A spring in the tailstock of a thread grinding machine presses a sliding quill, with its centre, into the work. To change the work, the operator draws the quill back with a hand lever. Design that lever.

- Pivot: a level shoulder, 15.95 mm in diameter, stands 11 mm out of the tailstock's flat side and ends in a 24 mm head. Its axis is the datum.
- Quill pin: 12 mm in diameter, standing 13 mm out of the same side. It runs along a level line 75 mm above the pivot, from 15 mm on one side of it to 15 mm on the other.
- Spring force along that line: 300 N on the work, 465 N drawn back.
- Knob: a 40 mm ball with an M6 stud 14 mm long; the ball's centre lies 18 mm beyond its seat.
- Hand force, friction apart: 110 N at most.
- Surroundings: oil mist and grinding grit.
- Quantity: 40 a year.

The pin runs straight while the lever swings, so its distance from the pivot changes from 75 mm to √(75² + 15²) = 76.5 mm. A slot 12.1 mm wide takes this up; it lets the pin's centre lie anywhere from 70 to 80 mm out.

At full draw the lever leans 11.3°, and the pin presses on the slot's flank with 465 / cos 11.3° = 474 N. The bar is 335 mm long from the pivot, which puts the ball's centre at 353 mm. The hand then pulls 474 × 76.5 / 353 = 103 N.

Bending peaks at the slot, where the bar is 34 mm wide: 103 × 276.5 / 1,840 mm³ = 15 N/mm². From there the moment falls toward the knob, so the bar tapers to 16 mm.

It is milled from C45 flat bar, because bore, slot and outline are all cut from one side. Only the knob's M6 thread enters from the end. The 10 mm thickness leaves 1 mm of play on the 11 mm shoulder, so the lever swings freely.

The part in CadQuery (millimetres):

```python
"""Quill lever."""

import cadquery as cq


def mid(span):
    return sum(span) / 2


QUILL_STROKE = 30
QUILL_PIN = 205
LEVER_PIVOT, LEVER_LENGTH = (-75, QUILL_PIN + QUILL_STROKE / 2), 335
PITCH = {3: 0.5, 4: 0.7, 5: 0.8, 6: 1, 8: 1.25, 10: 1.5, 12: 1.75, 16: 2}
CORE = {3: 2.5, 4: 3.3, 5: 4.2, 6: 5, 8: 6.8, 10: 8.5, 12: 10.2, 16: 14}


def threaded(point, d, depth):
    """A tapped hole from the point towards -Y; the core ends in the drill's point."""
    core, deepest = CORE[d], depth + 2.5 * PITCH[d]
    return (
        cq.Workplane("XY", origin=point)
        .polyline([
            (0, 0),
            (d / 2, 0),
            (d / 2, -depth),
            (core / 2, -depth),
            (core / 2, -deepest),
            (0, -deepest - 0.3 * core),
        ])
        .close()
        .revolve(360, (0, 0), (0, 1))
    )


x = (-10, 0)
thickness = x[1] - x[0]
plane = cq.Workplane("YZ", origin=(x[0], 0, 0))

lever = (
    plane
    .polyline([(-17, -17), (100, -17), (LEVER_LENGTH, -8), (LEVER_LENGTH, 8), (100, 17), (-17, 17)])
    .close()
    .extrude(thickness)
    .edges("|X and <Y")
    .fillet(15)
)
bore = plane.circle(16 / 2).extrude(thickness)
slot = plane.center(-LEVER_PIVOT[0], 0).slot2D(10 + 12.1, 12.1).extrude(thickness)

result = (
    lever
    .cut(threaded((mid(x), LEVER_LENGTH, 0), 6, 16))
    .cut(bore)
    .cut(slot)
)
```
